A pocket quadcopter needs the middle of its body, which covers the arm pivots and carries the main circuit board. Millimetres; z from the ground, x and y from midway between the pivots, nose +y.

- Lower body: seam z 13.0, 24.6 wide, y −29.9 to 32.1.
- Pivot posts: 3.0 diameter, tops z 18.6, at (±17.1, ±19.2); screws 1.4, heads 2.7.
- Arms: 5.0 wide, top z 16.9, open at 23° from sideways toward the nearer end of the body, folding 90° toward the waist and rising 0.25 on the way. A 3 × 1.2 rubber ring on each needs 1.0 of height.
- Stop each arm at both ends against 0.15 N m. The open shoulder reaches 4.1 from the axis, 3.8 high.
- Circuit board: underside z 17.9; holes 1.6 at (−7.5, 10) and (7.5, −12.5), 1.4 at (7.5, 10) and (−7.5, −12.5).
- Canopy: rim z 20.0; hooks 2.6 wide at x ±6, y 30.1 and −27.9, catching at z 13.4.
- Switch lever: left side, y −6.7, z 19.0 to 19.8, travel 1.5.
- Wi-Fi board: 19.2 wide, but 21.2 over its side tabs from y 0.65 to 9.35, top z 14.3, loose on ledges of the lower body. Hold it down, and let air in at the sides to cool it.
- Insulating sheet under it: 17.8 wide, with the same tabs, top z 12.7, also to be held down.
- Camera: lens 5.4 diameter, looking out through the nose at x 0, z 13.0.
- Cell leads: two, 1.1 diameter, at x 3 and 5, to be clamped under the circuit board.
- Motor leads: two of 0.5 diameter from each arm into the body, passing the pivot on the side to which the arm folds.
- Yearly need: 200,000.

The pivots set the shape. Over each post stands a domed lug whose 1 mm floor seats on the post's end, so the screw clamps post and lug and leaves the arm free. The slot's roof at z 17.25 gives the arm 0.35 mm for its 0.25 mm rise, and a groove above it leaves the ring its 1.0 mm.

The ends of the lug's 0.95 mm skirt are the stops. Open, 0.15 N m at 3.7 mm is 41 N over 0.85 × 3.8 mm, or 13 MPa, which ABS carries. Folded, the gap for the leads leaves the skirt's end 1.9 mm of height: 0.15 N m at 4.4 mm is 34 N over 0.98 × 1.9 mm, or 18 MPa, which it carries too.

Two cross beams hold the circuit board. Each has one screw boss and one 1.2 mm peg, so the pegs place the board and two screws are enough. Four ledges inside the ends catch the canopy's hooks. I mould the piece with its outside parted at the seam. The lever's slot is open at the rim, so it needs no slide and the board drops in with its switch fitted.

The model, in FreeCAD:

```python
"""Chassis."""

import math
import FreeCAD as App
import Part
from FreeCAD import Vector

wall = 0.95  # of the shells
plate = 1.1  # floors, lugs, arms and feet
rib_t = 1.1
draft = 0.6
play = 0.1  # each side of what moves or drops in
belly_z = 2.4
floor_z = belly_z + plate
seam_z = 13.0  # lower cover to chassis
slot_z = 17.25  # roof of the arms' slots, with room for the detents' lift
deck_z = 17.9  # the flight board lies here
rim_z = 20.0  # chassis to canopy
lug_z = 21.1
nose_y, tail_y = 32.1, -29.9
waist_half = 12.3
side_fall, side_run, side_fullness = 2.45, 30, 2.8  # the sides draw in toward the ends
end_half, end_sag = 7.8, 0.3
corner_clip = 1.55
chassis_lean = 0.1
hook_x = 6.0
hook_w = 2.6
hook_inset = 2.0
catch_z = 13.4
catch_slope = 25
barb = 0.45
pry_w, pry_h = 4.0, 0.7
side_vent_ys, side_vent_w, side_vent_h = (2.0, 4.5, 7.0), 1.4, 2.3
hinge_x, hinge_y = 17.1, 19.2
arm_angle = 23  # from sideways
lug_r, lug_flare, lug_back, lug_edge, lug_roof = 4.2, 13.5, 11, 2.1, 1.1
recess_d, recess_blend, head_z = 3.2, 0.35, 19.6
tip_flat_x, tip_flat_half = 3.8, 1.5
mark_at, mark_d, mark_deep = (-3.7, -0.9), 2.2, 0.3
post_d = 3.0
post_z = 18.6
lead_gap, lead_gap_z = 1.4, 15.0  # the skirt stays this far from the folded arm where the leads pass
pilot_d = 1.05
screw_hole_d = 1.6
beam_half = 2.5
arm_z1 = 16.9
ring_cord = 1.2
ring_squeeze = 0.2
ring_groove_r = 3.15
ring_z = arm_z1 + ring_cord - ring_squeeze
cell_w = 17.0
cell_t = 7.0
sheet_t = 0.2
pad_fitted = 1.0
cell_z = floor_z + pad_fitted
bay_z = cell_z + cell_t
bay_half = cell_w / 2 + 0.6
bridge_t = 1.0
sheet_z, sheet_half = bay_z + bridge_t, bay_half - 2 * play
rib_ys = (0.0, 10.0)
camera_l = 3.2
camera_y = 26.8
lens_d = 5.4
board_t = 0.8
board_z = deck_z + board_t
beam_ys, beam_w, beam_h = (rib_ys[1], -12.5), 2.4, 1.8
board_screws = [(-7.5, beam_ys[0]), (7.5, beam_ys[1])]
board_pegs = [(-x, y) for x, y in board_screws]
boss_d, boss_z, peg_d = 3.2, 14.6, 1.2
wifi_half = 9.6
ledge_z = seam_z + 0.5  # the Wi-Fi board lies here, 2 above the cell, with air on both sides of the sheet between them
wifi_z = ledge_z + board_t
switch_y = -6.7
switch_travel = 1.5
lever_w = 1.2
lever_tip = -13.8
cell_lead_d = 1.1
pigtail_xs = (3.0, 5.0)


def lean(height, angle=draft):
    return height * math.tan(math.radians(angle))


def half_width(y):
    return waist_half - side_fall * (abs(y) / side_run) ** side_fullness


def line(a, b):
    return Part.LineSegment(a, b).toShape()


def arc(a, b, c):
    return Part.Arc(a, b, c).toShape()


def spline(points):
    curve = Part.BSplineCurve()
    curve.interpolate(points)
    return curve.toShape()


def polygon(points):
    return Part.makePolygon(points + points[:1])


def plan(z, inset=0.0):
    """The body's outline at z, drawn in by inset all round."""
    ends = [(nose_y - inset, 1), (tail_y + inset, -1)]
    front, rear = [y - way * (end_sag + corner_clip - 0.4 * inset) for y, way in ends]
    ys = [rear + (front - rear) * k / 8 for k in range(9)]
    right = [Vector(half_width(y) - inset, y, z) for y in ys]
    left = [Vector(-p.x, p.y, z) for p in reversed(right)]
    x0 = end_half - 0.4 * inset
    nose, tail = [
        [Vector(way * x0, y - way * end_sag, z), Vector(0, y, z), Vector(-way * x0, y - way * end_sag, z)]
        for y, way in ends
    ]
    return Part.Wire([
        spline(right),
        line(right[-1], nose[0]),
        arc(*nose),
        line(nose[2], left[0]),
        spline(left),
        line(left[-1], tail[0]),
        arc(*tail),
        line(tail[2], right[0]),
    ])


def through(*levels):
    """A solid through outlines of the body, each (z, inset)."""
    return Part.makeLoft([plan(z, inset) for z, inset in levels], True, True)


def prism(points, z0, z1):
    """A block on a counterclockwise outline at z0, which narrows toward z1."""
    inset = lean(abs(z1 - z0))
    base, end = [], []
    for k, (x, y) in enumerate(points):
        xa, ya = points[k - 1]
        xb, yb = points[(k + 1) % len(points)]
        # inward normals of the two sides that meet here
        a = Vector(ya - y, x - xa, 0).normalize()
        b = Vector(y - yb, xb - x, 0).normalize()
        base.append(Vector(x, y, z0))
        end.append(Vector(x, y, z1) + (a + b) * (inset / (1 + a.dot(b))))
    faces = [Part.Face(polygon(base)), Part.Face(polygon(end))]
    faces += [Part.Face(polygon([base[k - 1], base[k], end[k], end[k - 1]])) for k in range(len(points))]
    return Part.makeSolid(Part.makeShell(faces))


def rib(x0, x1, y0, y1, z0, z1):
    (x0, x1), (y0, y1) = sorted((x0, x1)), sorted((y0, y1))
    return prism([(x0, y0), (x1, y0), (x1, y1), (x0, y1)], z0, z1)


def turned(profile, x=0.0, y=0.0):
    """A round body from its (radius, z) profile, standing at x, y."""
    face = Part.Face(polygon([Vector(r, 0, z) for r, z in profile]))
    return face.revolve(Vector(0, 0, 0), Vector(0, 0, 1), 360).translated(Vector(x, y, 0))


def across(profile, x, width):
    """A (y, z) profile drawn across the body, width wide about x."""
    face = Part.Face(polygon([Vector(x - width / 2, y, z) for y, z in profile]))
    return face.extrude(Vector(width, 0, 0))


def at_lugs(shape):
    """Four copies of a feature of the front right lug, in the order front left, front right, rear left, rear right."""
    origin, up = Vector(0, 0, 0), Vector(0, 0, 1)
    # mirror the feature at the origin, before it is placed
    left = shape.mirror(origin, Vector(1, 0, 0)).rotated(origin, up, -arm_angle).translated(Vector(-hinge_x, hinge_y, 0))
    right = shape.rotated(origin, up, arm_angle).translated(Vector(hinge_x, hinge_y, 0))
    return [left, right, right.rotated(origin, up, 180), left.rotated(origin, up, 180)]


def lug_corners(r, back, z):
    """The ends of the round tip and the two corners at the back of a lug's outline."""
    flare = math.radians(lug_flare)
    heel = Vector(r * math.sin(flare), -r * math.cos(flare), z)
    return [
        Vector(0, r, z),
        heel,
        Vector(-back, heel.y - (back + heel.x) * math.tan(flare), z),
        Vector(-back, r, z),
    ]


def lug_block(inset, z0, z1, edge=0.0):
    """A lug's outline, drawn in by inset, from z0 to z1, with the edge at z1 rounded."""
    r, d = lug_r - inset, lean(abs(z1 - z0))
    base, end = lug_corners(r, lug_back, z0), lug_corners(r - d, lug_back - d, z1)
    faces = []
    for (top, heel, back_heel, back_top), tip in ((base, Vector(r, 0, z0)), (end, Vector(r - d, 0, z1))):
        faces.append(Part.Face(Part.Wire([
            arc(top, tip, heel),
            line(heel, back_heel),
            line(back_heel, back_top),
            line(back_top, top),
        ])))
    faces.append(line(base[0], end[0]).revolve(Vector(0, 0, 0), Vector(0, 0, -1), 180 - lug_flare))
    for a, b in ((1, 2), (2, 3), (3, 0)):
        faces.append(Part.Face(polygon([base[a], base[b], end[b], end[a]])))
    lug = Part.makeSolid(Part.makeShell(faces))
    if edge:
        rim = [e for e in lug.Edges if abs(e.CenterOfMass.z - z1) < 0.001 and e.CenterOfMass.x > 1 - lug_back]
        lug = lug.makeFillet(edge, rim)
    return lug


def hook_face(way):
    """The y of the canopy hooks' outer faces at the nose (1) or the tail (-1)."""
    return (nose_y if way > 0 else tail_y) - way * hook_inset


def lens_hole():
    """The camera looks through the seam at the nose."""
    return Part.makeCylinder(lens_d / 2 + play, 4, Vector(0, camera_y + camera_l, seam_z), Vector(0, 1, 0))


def lug_room():
    """What is hollow under a lug: the arm's slot, the chamber for the leads, the ring's groove and the post's socket. The ends of the two skirts are the arm's stops."""
    reach = lug_r + 2
    r = post_d / 2 + play / 2
    room = lug_block(wall, seam_z, slot_z)
    room = room.fuse([
        prism([(-beam_half - lean(play), -reach), (reach, -reach), (reach, reach), (-lean(play), reach), (-lean(play), 0), (-beam_half - lean(play), 0)], seam_z, slot_z),
        rib(-beam_half - lead_gap, 0, -reach, 0, seam_z, lead_gap_z),
        turned([(0, slot_z), (ring_groove_r + 0.05, slot_z), (ring_groove_r, ring_z), (r + 0.15, ring_z), (r, ring_z + 0.15), (r, post_z), (0, post_z)]),
    ])
    return room.removeSplitter()


def lug_pockets():
    """Cores that hollow the domes between the pivot's boss and the body."""
    r, roof = ring_groove_r + 0.8, lug_z - lug_roof
    pocket = lug_block(wall + lean(slot_z - seam_z), slot_z, roof, lug_edge - wall)
    pocket = pocket.cut(rib(-beam_half - 0.2, lug_r, -2 * lug_r, 2 * lug_r, lug_z, slot_z - 1))
    pocket = pocket.cut(turned([(0, slot_z), (r, slot_z), (r + lean(roof - slot_z), roof), (0, roof)]))
    body = through((slot_z - 1, chassis_lean), (lug_z, 0.0))
    return [p.cut(body) for p in at_lugs(pocket)]


def pilot_hole(x, y, z0, z1):
    """The core hole of a thread-forming screw, with its lead-in."""
    r = pilot_d / 2
    return turned([(0, z0), (r, z0), (r, z1 - 0.2), (r + 0.2, z1), (0, z1)], x, y)


def catches():
    """The four ramps inside the chassis's ends, under which the canopy's barbs catch."""
    out = []
    for way in (1, -1):
        y, z = hook_face(way) + way * play / 2, catch_z + lean(barb, catch_slope)
        out += [across([(y, z), (y + way * barb, catch_z), (y + way * 1.3, catch_z), (y + way * 1.3, deck_z), (y + way * 0.95, deck_z), (y, z + 0.4)], hand * hook_x, hook_w) for hand in (1, -1)]
    return out


def pigtail_notch():
    half, y = cell_lead_d / 2 + play, beam_ys[1]
    return rib(pigtail_xs[0] - half, pigtail_xs[1] + half, y - beam_w, y + beam_w, deck_z, deck_z - cell_lead_d + play)


def screw_recess():
    r, hole = recess_d / 2, screw_hole_d / 2
    blend_r = recess_blend * 1.05
    bulge = (blend_r - math.sqrt(blend_r ** 2 - recess_blend ** 2 / 2)) / math.sqrt(2)
    start = Vector(r, 0, lug_z - recess_blend)
    middle = Vector(r + recess_blend / 2 - bulge, 0, lug_z - recess_blend / 2 + bulge)
    end = Vector(r + recess_blend, 0, lug_z)
    rest = Part.makePolygon([
        end,
        Vector(0, 0, lug_z),
        Vector(0, 0, post_z),
        Vector(hole, 0, post_z),
        Vector(hole, 0, head_z),
        Vector(r - 0.05, 0, head_z),
        start,
    ])
    face = Part.Face(Part.Wire([arc(start, middle, end)] + rest.Edges))
    return face.revolve(Vector(0, 0, 0), Vector(0, 0, 1), 360)


def side_vents():
    """Slots in both sides, level with the Wi-Fi board, which the rotors' wash passes."""
    r, top = side_vent_w / 2, seam_z + side_vent_h - side_vent_w / 2
    x = waist_half + 1
    vents = []
    for y in side_vent_ys:
        start, end = Vector(-x, y - r, top), Vector(-x, y + r, top)
        crown = arc(start, Vector(-x, y, top + r), end)
        rest = Part.makePolygon([end, Vector(-x, y + r + play, seam_z - 1), Vector(-x, y - r - play, seam_z - 1), start])
        vents.append(Part.Face(Part.Wire([crown] + rest.Edges)).extrude(Vector(2 * x, 0, 0)))
    return vents


chassis = through((seam_z, 0), (rim_z, chassis_lean))
chassis = chassis.fuse(at_lugs(lug_block(0, seam_z, lug_z, lug_edge))).removeSplitter()
chassis = chassis.cut(through((seam_z, wall), (deck_z, wall + 0.08), (lug_z, wall + 0.04)))
chassis = chassis.cut(at_lugs(lug_room()))
chassis = chassis.cut(lug_pockets())
chassis = chassis.cut(side_vents())

# screw recesses, the flat in each lug's tip, and the round mark on the lugs of the clockwise rotors
chassis = chassis.cut(at_lugs(screw_recess()))
flat = [(tip_flat_x, -tip_flat_half + 0.3), (lug_r + 0.5, -tip_flat_half - 0.6), (lug_r + 0.5, tip_flat_half + 0.6), (tip_flat_x, tip_flat_half - 0.3)]
chassis = chassis.cut(at_lugs(prism(flat, lug_z + 1, slot_z - 1)))
mark_r = (mark_d ** 2 / 4 + mark_deep ** 2) / (2 * mark_deep)
mark = Part.makeSphere(mark_r, Vector(mark_at[0], mark_at[1], lug_z - mark_deep + mark_r))
chassis = chassis.cut(at_lugs(mark)[::3])

# cross beams under the flight board, with its bosses and pegs
ribs = []
for y in beam_ys:
    x = half_width(y) - wall / 2
    ribs.append(rib(-x, x, y - beam_w / 2, y + beam_w / 2, deck_z, deck_z - beam_h))
for hand in (1, -1):  # ribs that hold the Wi-Fi board and the insulating sheet down
    for y in rib_ys:
        ribs.append(rib(hand * (wifi_half - 0.9), hand * (half_width(y) - wall / 2), y - rib_t / 2, y + rib_t / 2, deck_z, wifi_z + play))
    ribs.append(rib(hand * (sheet_half - 0.6), hand * (sheet_half + 0.8), beam_ys[1] - rib_t / 2, beam_ys[1] + rib_t / 2, deck_z, sheet_z + sheet_t + play))

# the flight board clamps the cell's pigtail in a notch of the rear beam
(x0, x1), y, half = pigtail_xs, beam_ys[1], cell_lead_d / 2 + play
ribs.append(rib(x0 - half - 2, x1 + half + 1, y - beam_w / 2, y + beam_w / 2, deck_z, deck_z - beam_h - 0.8))
for shape in ribs:
    chassis = chassis.fuse(shape).removeSplitter()
chassis = chassis.cut(pigtail_notch())
for x, y in board_screws:
    boss = turned([(0, boss_z), (boss_d / 2 - lean(deck_z - boss_z), boss_z), (boss_d / 2, deck_z), (0, deck_z)], x, y)
    chassis = chassis.fuse(boss).removeSplitter()
    chassis = chassis.cut(pilot_hole(x, y, boss_z - 2, deck_z))
for x, y in board_pegs:
    peg = turned([(0, deck_z), (peg_d / 2, deck_z), (peg_d / 2, board_z + 0.1), (peg_d / 2 - 0.3, board_z + 0.4), (0, board_z + 0.4)], x, y)
    chassis = chassis.fuse(peg)
chassis = chassis.fuse(catches()).removeSplitter()
chassis = chassis.cut(lens_hole())

# the switch's slot, and a notch at the tail for prising the canopy off
reach = (lever_w + switch_travel) / 2 + 4 * play
chassis = chassis.cut(rib(lever_tip, -waist_half + 1.5, switch_y - reach, switch_y + reach, rim_z + 1, board_z - play))
chassis = chassis.cut(rib(-pry_w / 2, pry_w / 2, tail_y - 1, tail_y + 2, rim_z + 1, rim_z - pry_h))

result = chassis.removeSplitter()
Part.show(result)
```
